The handle of a waiter's corkscrew carries three folding tools and is the bar that the hand lifts to draw the cork. Measured from its tail end, and across from a lengthwise line (plus toward the back), 2.5 mm pins sit at 8.9/+6.9 for a knife that reaches 63 mm and folds into the back, at 83.4/−4.7 for the screw, folding along the front, and at 111.3/−1.7 for a lever straddling the outside; the first two have 90° heads, 3.4 mm across, and all need 4 mm between the walls, as does a flat spring, which wants a fulcrum face at 27/+0.3, while the folded screw rests at 27/−0.9 and its point, at 13/−1, must be covered. The screw pulls with 400 N (600 N once), the hand lifts with 118 N at 95 mm from the lever's pin, and 200,000 cheap, rustproof handles are needed a year.

One piece must hold three pins, guide a spring and cost little, so I fold it from 1.2 mm stainless 304 in a progressive die. 304 folds tightly and needs no coating.

The U is closed only along the back of the head, from about 72 mm up, which leaves a slot for the knife below. Its walls stand 4.05 mm apart.

The grip is 11.6 mm deep. At its upper end the hand's 118 N acts on a 47 mm arm: 5,500 N mm on two walls gives about 100 MPa, or 155 MPa in the 600 N case. 304 yields near 210 MPa.

A 12 mm tab, folded across the gap from one wall, is the spring's fulcrum on its inside and the screw's rest on its outside. Slots of 1.5 mm on each side let it fold without tearing the wall.

Near the tail the front edge swells into a spur that covers the screw's point.

The model, in CadQuery:

```python
"""Handle."""

import cadquery as cq

LENGTH = 119
LEVER_PIVOT, WORM_PIVOT, KNIFE_PIVOT = (-1.7, 111.3), (-4.7, 83.4), (6.9, 8.9)
SHEET = 1.2  # of handle and lever
PIVOT_RIVET = (2.5, 3.4, 0.6, 0.45)  # raised countersunk heads
LEVER_RIVET = (2.5, 4, 0.9, 0)
PLAY, RUNNING = 0.1, 0.2  # in a pivot's hole, and where the lever's rivet turns in the handle
PIVOT_HOLE = PIVOT_RIVET[0] + PLAY
LEVER_HOLE = LEVER_RIVET[0] + RUNNING
TANG_T = 4
SIDE_PLAY = 0.05
GAP = TANG_T + SIDE_PLAY
HANDLE_WIDTH, HANDLE_BEND = GAP + 2 * SHEET, SHEET
BACK = cq.Location((11.1, 72.2, 0), (0, 0, 1), 1.8)  # the folded back, where its web ends and the knife's slot begins
HEAD_BELLY, GRIP_BELLY, GRIP_BACK = -8.7, -0.9, 10.7
CROWN = [(9.7, 116.4), (0.6, LENGTH), (-8.2, 117.2)]
CHIN = (HEAD_BELLY, 112)
NECK = [(HEAD_BELLY, 81), (-5, 72.5), (GRIP_BELLY, 63)]
SPUR = [(GRIP_BELLY, 17.5), (-2.7, 12.3), (-6.9, 8.2)]
TAIL = [(-3.7, 3.9), (0.7, 0.7), (4.6, 0), (8.1, 0.8), (GRIP_BACK, 2.9)]
LIP_DROP, LIP_END = 0.3, 66  # the slot's lips start this far under the back, and run level from here
HANDLE_CORNER = 1.5
TAB_Y, TAB_W = 27, 12  # the far wall's belly is folded across the gap: the spring's fulcrum, and the stop of the folded screw and, through the spring, of the shut knife
TAB_RELIEF, TAB_RELIEF_DEPTH = 1.5, 3.2  # a slot on each side of the tab


def on(frame, x, y):
    """A point given in a frame."""
    return cq.Vector((frame * cq.Location((x, y, 0))).toTuple()[0])


def corner(a, b, radius):
    """The arc that rounds a left turn from edge a to edge b, and where it meets them, as shares of their lengths."""
    up = cq.Vector(0, 0, 1)
    s, t = 1.0, 0.0
    for _ in range(50):
        along_a, along_b = a.tangentAt(s), b.tangentAt(t)
        centre_a = a.positionAt(s) + up.cross(along_a) * radius
        centre_b = b.positionAt(t) + up.cross(along_b) * radius
        gap, turn = centre_b - centre_a, along_a.cross(along_b).z
        s += gap.cross(along_b).z / turn / a.Length()
        t += gap.cross(along_a).z / turn / b.Length()
    inward_a, inward_b = up.cross(a.tangentAt(s)), up.cross(b.tangentAt(t))
    centre = a.positionAt(s) + inward_a * radius
    middle = centre - (inward_a + inward_b).normalized() * radius
    return cq.Edge.makeThreePointArc(a.positionAt(s), middle, b.positionAt(t)), s, t


def channel(outline, web, width, bend):
    """Sheet folded to a U that opens along +X of the frame web, and trimmed to the outline."""
    side = outline.moved(web.inverse * cq.Location((0, 0, -width)))
    block = (
        cq.Workplane("XY")
        .box(LENGTH, 2 * LENGTH, width, centered=(False, True, True))
        .edges("|Y")
        .fillet(bend + SHEET)
        .intersect(cq.Workplane(obj=cq.Solid.extrudeLinear(side, cq.Vector(0, 0, 2 * width))))
    )
    # the web lies at x = 0, walls and bends lie to either side of the middle
    skin = [f for f in block.faces().vals() if abs(f.Center().x) < 1e-3 or abs(f.Center().z) > width / 4]
    walls = [cq.Solid.makeSolid(f.thicken(-SHEET).Shells()[0]) for f in skin]
    sheet = walls[0].fuse(*walls[1:]).clean()
    return cq.Workplane(obj=sheet.moved(web))


def handle_outline():
    neck, spur, tail = ([cq.Vector(*p) for p in points] for points in (NECK, SPUR, [SPUR[-1], *TAIL]))
    crown = [cq.Vector(*p) for p in CROWN]
    chin = cq.Vector(*CHIN)
    up, down = cq.Vector(0, 1, 0), cq.Vector(0, -1, 0)
    lip = cq.Vector(GRIP_BACK, LIP_END)

    crown_arc = cq.Edge.makeThreePointArc(*crown)
    chin_middle = cq.Edge.makeTangentArc(chin, up, crown[-1]).positionAt(0.5)
    chin_arc = cq.Edge.makeThreePointArc(crown[-1], chin_middle, chin)
    spur_curve, tail_curve = cq.Edge.makeSpline(spur), cq.Edge.makeSpline(tail)

    crown_corner, _, _ = corner(crown_arc, chin_arc, HANDLE_CORNER)
    spur_corner, spur_end, tail_start = corner(spur_curve, tail_curve, HANDLE_CORNER)
    tail_corner, tail_end, _ = corner(tail_curve, cq.Edge.makeLine(tail[-1], lip), HANDLE_CORNER)

    back = [
        tail_corner.endPoint(),
        lip,
        on(BACK, -LIP_DROP, 0),
        on(BACK, 1, 0),
        crown[0] + cq.Vector(1, 0, 0),
        crown[0],
    ]
    edges = [
        cq.Edge.makeThreePointArc(crown[0], crown[1], crown_corner.startPoint()),
        crown_corner,
        cq.Edge.makeTangentArc(chin, up, crown_corner.endPoint()),
        cq.Edge.makeLine(chin, neck[0]),
        cq.Edge.makeSpline(neck, tangents=[down, down]),
        cq.Edge.makeLine(neck[-1], spur[0]),
        spur_curve.trim(0, spur_curve.paramAt(spur_end)),
        spur_corner,
        tail_curve.trim(tail_curve.paramAt(tail_start), tail_curve.paramAt(tail_end)),
        tail_corner,
        *[cq.Edge.makeLine(a, b) for a, b in zip(back, back[1:])],
    ]
    return cq.Face.makeFromWires(cq.Wire.assembleEdges(edges))


far, fold = -HANDLE_WIDTH / 2, HANDLE_BEND + SHEET

tab_reliefs = (
    cq.Workplane("XY", origin=(GRIP_BELLY, TAB_Y, 0))
    .rarray(1, TAB_W + TAB_RELIEF, 1, 2)
    .slot2D(2 * TAB_RELIEF_DEPTH, TAB_RELIEF)
    .extrude(far)
)

tab = (
    cq.Workplane("XZ", origin=(0, TAB_Y + TAB_W / 2, 0))
    .moveTo(GRIP_BELLY + 2 * fold, far)
    .lineTo(GRIP_BELLY + fold, far)
    .tangentArcPoint((GRIP_BELLY, far + fold), relative=False)
    .lineTo(GRIP_BELLY, GAP / 2 - PLAY)
    .lineTo(GRIP_BELLY + SHEET, GAP / 2 - PLAY)
    .lineTo(GRIP_BELLY + SHEET, far + fold)
    .tangentArcPoint((GRIP_BELLY + fold, far + SHEET), relative=False)
    .lineTo(GRIP_BELLY + 2 * fold, far + SHEET)
    .close()
    .extrude(TAB_W)
)

handle = (
    channel(handle_outline(), BACK * cq.Location((0, 0, 0), (0, 0, 1), 180), HANDLE_WIDTH, HANDLE_BEND)
    .cut(tab_reliefs)
    .cut(cq.Workplane("XY", origin=(GRIP_BELLY, TAB_Y, far)).box(2 * fold, TAB_W, 2 * fold))
    .union(tab)
    .copyWorkplane(cq.Workplane("XY", origin=(0, 0, -far)))
    .pushPoints([LEVER_PIVOT])
    .hole(LEVER_HOLE)
)
for wall in (-1, 1):
    outside = cq.Plane(origin=(0, 0, -wall * far), xDir=(1, 0, 0), normal=(0, 0, wall))
    handle = (
        handle.copyWorkplane(cq.Workplane(outside))
        .pushPoints([(x, wall * y) for x, y in (WORM_PIVOT, KNIFE_PIVOT)])
        .cskHole(PIVOT_HOLE, PIVOT_RIVET[1], 90, depth=SHEET)
    )

result = handle
```
